Please design the lever that carries a toy car's cabin when it swings down to become a robot's chest.

Take the torso pin as datum. With the car closed, the cabin pin is 14.5 mm behind it and 10.15 mm above it. Both are coiled spring pins, 2.2 mm free, made for 2.0 mm holes, and they should brake the lever by their own grip. The forks at both ends are 3.1 mm wide.

The torso fork has a flat floor 2.35 mm ahead of its pin, with its top leaning 9° toward the nose. Floor and cheeks end 2.3 mm above the pin. The lever must stop against it at 9° above level, pointing rearward, and again after 90° of swing.

A child may pull on the cabin with 90 N. It is an indoor toy. We need 100,000 a year.

The pins are √(14.5² + 10.15²) = 17.7 mm apart, which sets the length. The lever is 2.8 mm thick and so has about 0.15 mm on each side in its forks.

It is 4.6 mm deep, so each eye reaches 2.3 mm from its pin and just clears the floor. The torso end does the stopping. Its lower corner is left square, so at 9° the end face lies flat on the floor and cannot turn further down. Its upper corner is fully round and rolls past, until the lever's flank lies on the same floor at 99°.

Under 90 N along the lever the eye carries 90 / ((4.6 − 2.0) × 2.8) = 12 MPa, which even ABS would take easily. A pull across it decides the material. At 99° a pull toward the nose bends the lever over the floor's top edge, 2.7 mm from the pin along the lever, with 90 × (17.7 − 2.7) / (2.8 × 4.6² / 6) = 137 MPa. At 9° a downward pull bends it across the torso pin's hole with 90 × 17.7 / (2.8 × (4.6³ − 2.0³) / (6 × 4.6)) = 176 MPa, and a sideways pull bends it over a cheek's edge, 2.3 mm from the pin, with 90 × 15.4 / (4.6 × 2.8² / 6) = 230 MPa. ABS breaks at about 70 MPa in bending, so an ABS lever of this size would snap.

The lever is therefore die-cast in zinc ZP5, which yields at about 250 MPa. The sideways pull comes within 8% of that, but beyond it the zinc bends before it breaks. The lever weighs 1.7 g.

At 99° the torso fork's floor must bear 90 × 17.7 / 2.7 = 590 N, at 9° the lever's square corner presses on it with 90 × 17.7 / 2.3 = 690 N, and under the sideways pull the edge of one cheek must bear 90 × (17.7 + 2.3) / (2.3 + 2.3) = 390 N. An ABS fork would give way: even spread over all the floor above the pin, the first load presses with 590 / (2.8 × 2.7) = 78 MPa, and ABS yields at about 50 MPa. The torso's designer is therefore asked for a fork of ZP5 too, with its foot moulded into the torso 3.5 mm below the pin. Cheeks 3.5 mm thick and 7 mm long then bend at the foot with 390 × (2.3 + 3.5) / (7 × 3.5² / 6) = 158 MPa, and a wall 2 mm thick ahead of the floor bends between them with (590 × 3.1 / 8) / (2.7 × 2² / 6) = 127 MPa at 99° and (690 × 3.1 / 8) / (2.3 × 2² / 6) = 174 MPa at 9°. The foot must hold 90 × (17.7 + 3.5) = 1,900 N·mm in the torso. Without that fork the toy does not bear the 90 N, however strong the lever is.

The casting is drawn along its pins, so both holes come from the die without a slide. It parts at mid thickness, with 0.6° of draft each way.

The part in FreeCAD (millimetres):

```python
"""Cabin link, die-cast in zinc ZP5."""

import math
import FreeCAD as App
import Part
from FreeCAD import Vector

CORE_DRAFT = 0.6
PIN_D = 2.0
PIN_LEAD = 0.4
LINK_L = 17.7
EYE_R = 2.3
KNUCKLE_HALF = 1.4


def outline(x, r):
    """The link's closed wire at x, r around its eyes; the square corner meets the floor of the fork."""
    k = r * math.sqrt(0.5)
    corner = Vector(x, -r, -r)
    low, tip, high = Vector(x, LINK_L, -r), Vector(x, LINK_L + r, 0), Vector(x, LINK_L, r)
    top, crown, back = Vector(x, 0, r), Vector(x, -k, k), Vector(x, -r, 0)
    return Part.Wire([
        Part.LineSegment(corner, low).toShape(),
        Part.Arc(low, tip, high).toShape(),
        Part.LineSegment(high, top).toShape(),
        Part.Arc(top, crown, back).toShape(),
        Part.LineSegment(back, corner).toShape(),
    ])


def parted(low, parting, high, draft):
    """The outline drawn both ways from the mould's parting, with draft."""
    slope = math.tan(math.radians(draft))
    return Part.makeLoft([outline(at, EYE_R - abs(at - parting) * slope) for at in (low, parting, high)], True, True)


def pin_hole(y, mouth, tip, d=PIN_D):
    """A hole along x for a hinge pin, with a lead-in."""
    way = Vector(-1, 0, 0)
    lead = Part.makeCone(d / 2 + PIN_LEAD + 0.1, d / 2, PIN_LEAD + 0.1, Vector(mouth + 0.1, y, 0), way)
    bore = Part.makeCylinder(d / 2, mouth - PIN_LEAD - tip, Vector(mouth - PIN_LEAD, y, 0), way)
    return lead.fuse(bore)


def eye_hole(y):
    return pin_hole(y, KNUCKLE_HALF, -KNUCKLE_HALF - 0.1)


def make_cabin_link():
    """About its pin in the torso, lying along y."""
    link = parted(-KNUCKLE_HALF, 0, KNUCKLE_HALF, CORE_DRAFT)
    return link.cut(eye_hole(0)).cut(eye_hole(LINK_L))


result = make_cabin_link()
Part.show(result)
```
